A short shaft passes the torque of a belt pulley, at most 0.45 N m, to the end of a floor-cleaning roller that users pull off sideways. Measured outward from the roller's end face, its aluminium core has a 5.2 mm square bore going inward from 0; a cap with a 9.5 mm hole covers 0 to 2.5; a felt ring of 6.9 mm bore lies from 6 to 8; bearings of 5 × 13 × 4 mm start at 8 and 32.2; and the pulley, 5 mm bore, sits from 14.5 to 27.3 with its M3 set screw at 16.6. The roller can move only 9 mm to come free, the belt pulls with 24 N, damp dust gets in, and we build 3,000 machines a year.

The shaft is turned from stainless steel 303, because damp dust would rust plain steel in the bearings; its flats are milled.

The inner end is a square, 5 mm across flats, that reaches 6 mm into the core. To come free, the roller must also bring its 2.5 mm cap past the tip, 8.5 mm in all. That is less than the 9 mm of travel, so the roller comes off, with 0.5 mm to spare. Its corners are turned to 6.4 mm, and a taper at the tip helps it find the bore. At 0.45 N m each face carries about 450 / (4 × 1.5) = 75 N on some 1 × 4.5 mm, or 17 MPa on the aluminium.

A 7 mm collar comes next. It fills the felt ring's 6.9 mm bore without a gap, and its shoulder stops the first bearing at 8 mm.

From there a 5 mm journal runs through both bearings and the pulley. Torsion is 16 × 450 / (π × 5³) = 18 MPa. A flat 0.5 mm deep and 6.5 mm long lies under the set screw, so the pulley can't slip round.

CAD program (OpenSCAD, mm):

```openscad
// Drive shaft. z runs outward from the collar's inner face, which lies 4 mm outside the roller's end face.
// DRIVE_Y and DRIVE_BEARINGS are measured from the machine's middle; on that scale the roller's end face is at 102.

$fn = 96;

DRIVE_Y = 106;  // collar
DRIVE_SQUARE = [5, 10];  // across flats and length
DRIVE_FLAT = [2, 9.5, 16];  // height, start and end
DRIVE_BEARINGS = [110, 134.2];

module box(x0, x1, y0, y1, z0, z1) {
    translate([x0, y0, z0])
        cube([x1 - x0, y1 - y0, z1 - z0]);
}

// A profile of [radius, height] revolved about z.
module turned(profile) {
    rotate_extrude()
        polygon(profile);
}

// Radius and height along the drive shaft: the square's blank with its lead-in, collar and journal.
module drive_blank() {
    start = -DRIVE_SQUARE[1];
    collar = DRIVE_BEARINGS[0] - DRIVE_Y;
    end = DRIVE_BEARINGS[1] + 4 - DRIVE_Y;
    turned([
        [0, start], [2.1, start], [3.2, start + 1.5], [3.2, 0], [3.5, 0], [3.5, collar],
        [2.5, collar], [2.5, end - 0.4], [2.1, end], [0, end]
    ]);
}

module shaft() {
    side = DRIVE_SQUARE[0];
    length = DRIVE_SQUARE[1];
    difference() {
        drive_blank();
        for (k = [0:3])
            rotate([0, 0, 90 * k])
                box(side / 2, 4, -4, 4, -length - 1, -0.5);
        box(DRIVE_FLAT[0], 4, -4, 4, DRIVE_FLAT[1], DRIVE_FLAT[2]);
    }
}

shaft();
```
